A suspension link on a rover turns on a 15 mm pin that is fixed in one wall of a hollow upright, and this part has to carry the pin's free end in the other wall, hold the link's bearing against the pin's shoulder and close the hole against sand. Depths count inward from that wall's outer face: the wall is 6 mm thick with an 18 mm hole, the pin ends at 9 mm with an M4 thread in its tip, and the bearing's inner ring starts at 56 mm. The link pulls with up to 6.7 kN at 62 mm, the fixed wall's middle is at 77 mm, everything must go in from outside, and six are needed a year. Nothing may stand out of the wall, since on two of the six uprights a cover sheet lies flat over the hole.

Three jobs lie on one axis, so one turned cap does them all. It is a 6061-T6 sleeve, 18 mm outside and 56 mm long, closed at its outer end.

The sleeve slides over the pin with a 15.1 mm bore and presses on the bearing's inner ring. The bore's floor is at 8 mm, 1 mm clear of the pin's tip, so the M4 screw pulls the sleeve against the ring and not against the pin.

The end is solid through the thickness of the wall, apart from the screw's hole. The wall's share of the load is 6.7 × 15 / 74 = 1.4 kN, or 13 MPa on an 18 mm hole 6 mm deep. The screw's head lies in a 4.4 mm counterbore, so nothing stands out of the upright.

The model, in CadQuery:

```python
"""Link spacer. A cap that goes in through the tower's outer wall, whose face is z = 0, and is screwed to the link pin."""

import cadquery as cq

CLEAR = {3: 3.4, 4: 4.5, 5: 5.5, 6: 6.6, 8: 9}  # ISO 273
SPOT = {3: 6.5, 4: 8, 5: 10, 6: 11, 8: 14}  # counterbores for ISO 4762
LINK_BEARING = (15, 26, 9)
LINK_BALL_W = 12
LINK_Y = -22
TOWER_W = 80
LINK_PIN_NECK = 18
LINK_PIN_L = 71

TOWER_OUT = TOWER_W / 2
LINK_SCREW_SINK = 4.4

d, mouth, floor = LINK_PIN_NECK - 0.02, LINK_Y + LINK_BALL_W / 2 - TOWER_OUT, LINK_PIN_L + 1 - TOWER_W
spacer = (
    cq.Workplane("XY", origin=(0, 0, mouth))
    .circle(d / 2)
    .extrude(-mouth)
    .faces("|Z")
    .edges()
    .chamfer(0.3)
    .faces("<Z")
    .workplane()
    .hole(LINK_BEARING[0] + 0.1, floor - mouth)
    .faces(">Z")
    .workplane()
    .cboreHole(CLEAR[4], SPOT[4], LINK_SCREW_SINK)
)

result = spacer
```
